We need 50,000 upper case halves a year for a drone's handset, held in both hands outdoors. The datum is the case's centre at the seam, y away from the pilot.
The lower half is 168 mm wide and 147 mm long, with a lip 1.2 high set in 1.25 mm. Its 2 mm thread-forming screws, which reach height 13.5, come up at (±26, 56) and (±52, −38), through posts that end at height 7. Thumb sticks pivot at (±51, 21), height −2. Each has a dome of 16 mm radius and a 7 mm stem that tilts 22 degrees every way, with a knob from height 27. A trim ring, 41 mm inside and 52 mm outside, surrounds each stick; its spigot, 43.4 mm across, sinks 0.9 mm into the face. A 15 mm key at (0, 32) and eleven light dashes, 2.6 × 7 mm, lie within a trim frame 23 × 87 mm, whose rim is 2 mm wide and whose collar round the key is 15.8 mm inside and 22 mm outside. Four dashes stand at x = −6.2 and four at x = 6.2, from y = −26.5 at a pitch of 14.3 mm, and three at x = 0, half a pitch further on. At the far edge a phone clip's neck, 22 mm wide and 9 mm high, leaves the case, as do two aerial housings at x = ±32, which taper by 6 degrees a side to 9 mm across at y = 84, and of which the right one is a dummy.

The stick openings settle the shape. At the opening's edge, 14.6 mm above the pivot, a stem tilted by 22 degrees reaches 14.6 × tan 22° + 3.8 = 9.7 mm from the axis. A hole of 21 mm clears it and still hides behind the dome. The face lies at height 18, above the domes, so I sink a dish round each stick.

The trim rings reach beyond the flat of the face, where the edge curves down. A low drum under each ring gives it a full seat.

It is an ABS moulding with 2 mm walls, stiff enough for gripping hands. That also leaves 1.2 mm under the 0.8 mm groove for the trim frame. Posts hang down to meet the four screws. At the seam the inside steps back to 1 mm from the edge, to take the lip.

The key's hole is 15.5 mm, and the dashes get 0.15 mm all round. The trim frame's groove opens into the key's hole. With 0.1 mm of play inside the collar it would end at 15.6 mm across, and leave a fin 0.03 mm thick and 0.8 mm high round the hole, far too thin to mould. Half-round stubs form the upper halves of the aerial housings. A low plinth at the far side takes the sprue, whose mark a label can cover.

CAD program (CadQuery, mm):

```python
"""Handset top. Heights count from the handset's floor, 22 below the brief's datum at the seam."""

import math
import cadquery as cq

DRAFT = 0.7
SHUT_DRAFT = 3
LIP_HIGH = 1.2
PILOT = 1.6
BOSS = 4.2
HAND_SEAM = 22
HAND_TOP = 40
HAND_WALL = 2
HAND_NEAR, HAND_SIDE, HAND_FAR, HAND_CORNERS = -72, 84, 75, ((78, -64, 41), (75, 68, 30))  # corner: x, y, radius
HAND_UPPER = (8, 10)  # lean of the wall, radius of the edge
HAND_WELLS = [(side * x, y) for x, y in ((26, 56), (52, -38)) for side in (-1, 1)]
HAND_JOINT = 29
STUB_X, STUB_D, STUB_TIP, PLINTH = 32, 9, 84, (57, 31, 13, 0.6)  # plinth: y, width, length, height
STICKS = [(-51, 21), (51, 21)]
STICK_PIVOT = 20
DOME_R = 16
DOME_HOLE = 21
RING_OUT = 52
RING_IN = 41
STRIP, STRIP_RIM, STRIP_SUNK, KEY_Y, KEY_D = (23, 87), 2, 0.8, 32, 15
DASH, DASH_ROW, DASH_FIRST, DASH_PITCH = (2.6, 7), 6.2, -26.5, 14.3
DASHES = [(x, DASH_FIRST + DASH_PITCH * (k + (x == 0) / 2)) for x in (-DASH_ROW, 0, DASH_ROW) for k in range(3 if x == 0 else 4)]
CLIP_ROOF = 31
CLIP_NECK = 22


def tan(degrees):
    return math.tan(math.radians(degrees))


def post(x, y, d, root, tip, draft=DRAFT):
    """A round post or core pin along z, d across at its tip."""
    high = abs(tip - root)
    return cq.Solid.makeCone(d / 2 + high * tan(draft), d / 2, high, cq.Vector(x, y, root), cq.Vector(0, 0, tip - root))


def pilot(x, y, mouth, floor):
    """The pilot hole of a thread-forming screw."""
    return post(x, y, PILOT - 0.12, mouth, floor, 0.55)


def circle_through(*points):
    """The centre and radius of the circle through three points."""
    arc = cq.Edge.makeThreePointArc(*(cq.Vector(*point) for point in points))
    return arc.arcCenter(), arc.radius()


def corner_between(before, after, r):
    """A corner of radius r that touches two arcs from inside: its centre, and the angles where it starts and ends."""
    (a, a_radius), (b, b_radius) = before, after
    way = b - a
    along = ((a_radius - r) ** 2 - (b_radius - r) ** 2 + way.Length**2) / (2 * way.Length)
    across = math.sqrt((a_radius - r) ** 2 - along**2)
    way = way.normalized()
    centre = a + way * along + cq.Vector(-way.y, way.x, 0) * across
    start, end = (math.atan2(centre.y - c.y, centre.x - c.x) for c in (a, b))
    return centre, start, end


def handset_arcs():
    """The eight arcs of the case's seam, counterclockwise: centre, radius, start and end angle."""
    (near_x, near_y, near_r), (far_x, far_y, far_r) = HAND_CORNERS
    near = circle_through((-near_x, near_y), (0, HAND_NEAR), (near_x, near_y))
    flank = circle_through((near_x, near_y), (HAND_SIDE, 0), (far_x, far_y))
    far = circle_through((far_x, far_y), (0, HAND_FAR), (-far_x, far_y))
    near_centre, a, b = corner_between(near, flank, near_r)
    far_centre, c, d = corner_between(flank, far, far_r)
    right = [(near_centre, near_r, a, b), (*flank, b, c), (far_centre, far_r, c, d)]
    left = [
        (cq.Vector(-centre.x, centre.y, 0), radius, math.pi - end, math.pi - start)
        for centre, radius, start, end in reversed(right)
    ]
    return [(*near, -math.pi - a, a), *right, (*far, d, math.pi - d), *left]


def handset_slab(inset, high):
    """A plate on the seam, its edge set in from the case's."""
    arcs = [
        [
            (centre.x + (radius - inset) * math.cos(turn), centre.y + (radius - inset) * math.sin(turn))
            for turn in (start, (start + end) / 2, end)
        ]
        for centre, radius, start, end in handset_arcs()
    ]
    outline = cq.Workplane("XY", origin=(0, 0, HAND_SEAM)).moveTo(*arcs[0][0])
    for _, middle, end in arcs:
        outline = outline.threePointArc(middle, end)
    return outline.close().extrude(high)


def handset_half(wall=0.0):
    """The solid case above its seam: one section runs round all arcs. With a wall, the room inside it."""
    lean, edge = HAND_UPPER
    slant = math.cos(math.radians(lean))
    inset = (HAND_TOP - HAND_SEAM - edge) * tan(lean) + edge / slant
    curve = [
        (inset - (edge - wall) * math.cos(turn), HAND_TOP - edge + (edge - wall) * math.sin(turn))
        for turn in map(math.radians, (lean, 45, 90))
    ]
    half = handset_slab(inset, HAND_TOP - HAND_SEAM - wall)
    for centre, radius, first, last in handset_arcs():
        foot, middle, top = ((radius - x, z) for x, z in curve)
        plane = cq.Plane(
            origin=(centre.x, centre.y, 0),
            xDir=(math.cos(first), math.sin(first), 0),
            normal=(math.sin(first), -math.cos(first), 0),
        )
        rim = (
            cq.Workplane(plane)
            .moveTo(radius - wall / slant, HAND_SEAM)
            .lineTo(*foot)
            .threePointArc(middle, top)
            .lineTo(radius - inset, HAND_SEAM)
            .close()
            .revolve(math.degrees(last - first), (0, 0), (0, 1))
        )
        half = half.union(rim)
    return half


def stub(x, wall=0.0):
    """The upper half of an aerial stub; with a wall, the room inside it."""
    root, tip, r = HAND_FAR - 11 - wall, STUB_TIP - wall, STUB_D / 2 - wall
    profile = [(0, root), (r + (tip - root) * tan(6), root), (r, tip), (0, tip)]
    return cq.Workplane("XY", origin=(x, 0, HAND_SEAM)).polyline(profile).close().revolve(180, (0, 0), (0, -1))


def dishes(wall=0.0):
    """The hollows round the sticks; with a wall, the plastic under them."""
    rim, hole, lip = RING_IN / 2 + 1.3 + wall, DOME_HOLE / 2, STICK_PIVOT + DOME_R - 1.4 - wall
    profile = [(0, lip), (hole, lip), (rim, HAND_TOP - 1.1 - wall), (rim + 0.1, HAND_TOP + 1), (0, HAND_TOP + 1)]
    return [
        cq.Workplane("XZ", origin=(x, y, 0)).polyline(profile).close().revolve(360, (0, 0), (0, 1))
        for x, y in STICKS
    ]


def clip_notch():
    high = CLIP_ROOF + 0.2 - HAND_SEAM
    grow = 2 * high * tan(SHUT_DRAFT)
    return (
        cq.Workplane("XY", origin=(0, HAND_FAR - 1, HAND_SEAM))
        .rect(CLIP_NECK + 0.4 + grow, 10 + grow)
        .extrude(high, taper=SHUT_DRAFT)
    )


def strip_groove(grow):
    """The groove for the white rim of the centre strip, with its collar round the key."""
    plane = cq.Workplane("XY", origin=(0, 0, HAND_TOP - STRIP_SUNK))
    rim = (
        plane.slot2D(STRIP[1] + 2 * grow, STRIP[0] + 2 * grow, 90)
        .slot2D(STRIP[1] - 2 * (STRIP_RIM + grow), STRIP[0] - 2 * (STRIP_RIM + grow), 90)
        .extrude(STRIP_SUNK)
    )
    # opens the groove into the key's hole, so that no fin stands between them
    collar = plane.moveTo(0, KEY_Y).circle(STRIP[0] / 2 - 0.5 + grow).extrude(STRIP_SUNK)
    # room for the trim's gate mark
    gate = plane.moveTo(STRIP[0] / 2, 0).rect(1.2, 3.2).extrude(STRIP_SUNK)
    return rim.union(collar).union(gate)


room = handset_half(HAND_WALL)
for x in (-STUB_X, STUB_X):
    room = room.union(stub(x, HAND_WALL))
room = room.union(handset_slab(1, LIP_HIGH + 0.3))
for dish in dishes(1.8):
    room = room.cut(dish)
for x, y in HAND_WELLS:
    room = room.cut(post(x, y, BOSS, HAND_TOP, HAND_JOINT))

y, wide, long, high = PLINTH
grow = (high + 1) * tan(20)
plinth = (
    cq.Workplane("XY", origin=(0, y, HAND_TOP - 1))
    .placeSketch(cq.Sketch().rect(wide + 2 * grow, long + 2 * grow).vertices().fillet(2 + grow).reset())
    .extrude(high + 1, taper=20)
)

top = handset_half().union(stub(-STUB_X)).union(plinth)
for x, y in STICKS:
    top = top.union(post(x, y, RING_OUT + 0.6, HAND_TOP - 6, HAND_TOP, 10))
top = top.cut(room)
for dish in dishes():
    top = top.cut(dish)
top = top.cut(clip_notch()).cut(strip_groove(0.1))

dome_holes = (
    cq.Workplane("XY", origin=(0, 0, STICK_PIVOT + 8))
    .pushPoints(STICKS)
    .circle(DOME_HOLE / 2)
    .extrude(HAND_TOP - STICK_PIVOT - 8)
)
grow = 2 * 4 * tan(1)
dashes = (
    cq.Workplane("XY", origin=(0, 0, HAND_TOP - 3))
    .pushPoints(DASHES)
    .slot2D(DASH[1] + 0.3 + grow, DASH[0] + 0.3 + grow, 90)
    .extrude(4, taper=1)
)
top = top.cut(dome_holes).cut(dashes)
top = top.cut(post(0, KEY_Y, KEY_D + 0.5, HAND_TOP - 3, HAND_TOP + 1))
for x, y in HAND_WELLS:
    top = top.cut(pilot(x, y, HAND_JOINT - 1, HAND_TOP - HAND_WALL))

result = top
```
